Removable front of a centrifuge cabinet, carrying the keypad's fascia. Millimetres from the rotor axis at bench level: x right, y rearward, z up.
- Outer line (y, z), just ahead of the cabinet's side walls: (-286, 302.5), (-322, 236), (-322, 107), (-282, 31.35). Width x -202 to 368; the walls' inner faces are 1.5 further in.
- Deck: underside z 303.5, front edge y -225. The seam below it takes 1.5 foam tape, squeezed.
- Three 4 mm studs hang under the deck at x -172, 205, 325, y -214.5. They must hold the panel's top, yet release it forward without tools from above.
- Base screws M4, from below: x -150, 83, 316, y -267. Earth stud M4: x -10, y -267. Cabinet flanges start at y -254.
- Fascia opening: x -149 to 185, from y -238 forward and down to z 226; right of x 105 its lower edge climbs from z 243 to 289.
- 600 a year.

The top has to hold without a screw that anyone could reach, so the panel hooks onto the studs. A tongue runs 18 mm under the deck, with three bayonet slots open to its rear edge. The panel is pushed in 6 mm too far right, then slid left until the studs sit in the slots' closed ends. The base screws stop it from sliding back.

To fit between the walls and slide there, the tongue is cut back 4 mm on the left and 10 mm on the right. Pushed over, it still clears the right wall by 2.5 mm. Its top lies 1 mm below the deck, which squeezes the 1.5 mm tape.

It is one piece of 1.52 mm DC01 sheet, laser-cut, with four bends along the given line. The foot is 25 mm deep and stops 3 mm short of the cabinet's flanges. Its 5.4 mm holes take clinch nuts, as the sheet is too thin to tap for M4.

The fascia's opening leaves a strip 31 mm deep behind it, parted by a 2 mm slit at x 18.

The part in CadQuery (millimetres):

```python
"""Front panel."""

import cadquery as cq

SHEET = 1.52
HEAVY = 6.35
CLINCH = {4: (5.4, 7.9, 2), 6: (8.7, 11, 4)}  # shank, body, height
LEFT, RIGHT, DECK_FRONT, DECK = -202, 368, -225, 305
FOOT_H = 25
FLOOR = FOOT_H + HEAVY
PANEL_XS = (-150, 83, 316)  # base screws
PANEL_TOP, NOSE_Y, PANEL_FOOT = DECK - 2.5, -322, -282
NOSE = [(-286, PANEL_TOP), (NOSE_Y, 236), (NOSE_Y, 107), (PANEL_FOOT, FLOOR)]
PANEL_SCREWS = [(x, PANEL_FOOT + 15) for x in PANEL_XS]
TONGUE_END, PANEL_SLIDE = DECK_FRONT + 18, 6  # the front panel slides sideways onto studs under the deck, and its screws keep it there
DECK_STUDS = [(x, TONGUE_END - 7.5) for x in (-172, 205, 325)]
PANEL_STUD = (-10, PANEL_FOOT + 15)


def block(x0, x1, y0, y1, z0, z1):
    return cq.Workplane("XY").box(x1 - x0, y1 - y0, z1 - z0, centered=False).translate((x0, y0, z0))


def drill(points, d):
    return cq.Workplane("XY", origin=(0, 0, FLOOR)).pushPoints(points).circle(d / 2).extrude(SHEET)


(crease_y, _), (_, kink_z) = NOSE[:2]
slope = cq.Plane(
    origin=(0, *NOSE[1]),
    xDir=(1, 0, 0),
    normal=(0, kink_z - PANEL_TOP, crease_y - NOSE_Y),
)

# the bent sheet: a full outline less its inside, open at the rear
profile = [(0, PANEL_TOP), *NOSE, (0, FLOOR)]
inside = (
    cq.Workplane("YZ", origin=(LEFT, 0, 0))
    .polyline(profile)
    .close()
    .offset2D(-SHEET)
    .extrude(RIGHT - LEFT)
    .edges("|X and (not >Y)")
    .fillet(SHEET)
)
panel = (
    cq.Workplane("YZ", origin=(LEFT, 0, 0))
    .polyline(profile)
    .close()
    .extrude(RIGHT - LEFT)
    .edges("|X and (not >Y)")
    .fillet(2 * SHEET)
    .cut(inside)
    .cut(block(LEFT - 1, RIGHT + 1, TONGUE_END, 1, kink_z, DECK))
    .cut(block(LEFT - 1, RIGHT + 1, PANEL_FOOT + 25, 1, FLOOR - 1, kink_z))
)

for x in (LEFT, RIGHT - PANEL_SLIDE):  # the tongue between these notches goes under the deck
    panel = panel.cut(block(x - 4, x + 4 + PANEL_SLIDE * (x > 0), DECK_FRONT - 1, 0, kink_z, DECK))
for x, y in DECK_STUDS:  # bayonet slots
    panel = panel.cut(block(x - PANEL_SLIDE - 2.5, x + 3, y - 2.8, y + 2.4, kink_z, DECK))
    panel = panel.cut(block(x - PANEL_SLIDE - 2.5, x - PANEL_SLIDE + 2.5, y, 0, kink_z, DECK))

panel = panel.cut(block(-149, 185, crease_y - 4, -238, PANEL_TOP - 5, DECK))  # window behind the keypad
panel = panel.cut(
    cq.Workplane(slope)
    .workplane(offset=-4)
    .polyline([(-149, -1), (105, -1), (105, 8), (185, 60), (185, 74), (-149, 74)])
    .close()
    .extrude(5)
)
panel = panel.cut(block(17, 19, -238, 0, PANEL_TOP - 5, DECK))  # parts the two arms for bending
panel = panel.cut(block(-149, 105, NOSE_Y - 1, NOSE_Y + 5, kink_z - 10, kink_z + 2))
panel = panel.cut(drill(PANEL_SCREWS, CLINCH[4][0]))
panel = panel.cut(drill([PANEL_STUD], 4))

result = panel
```
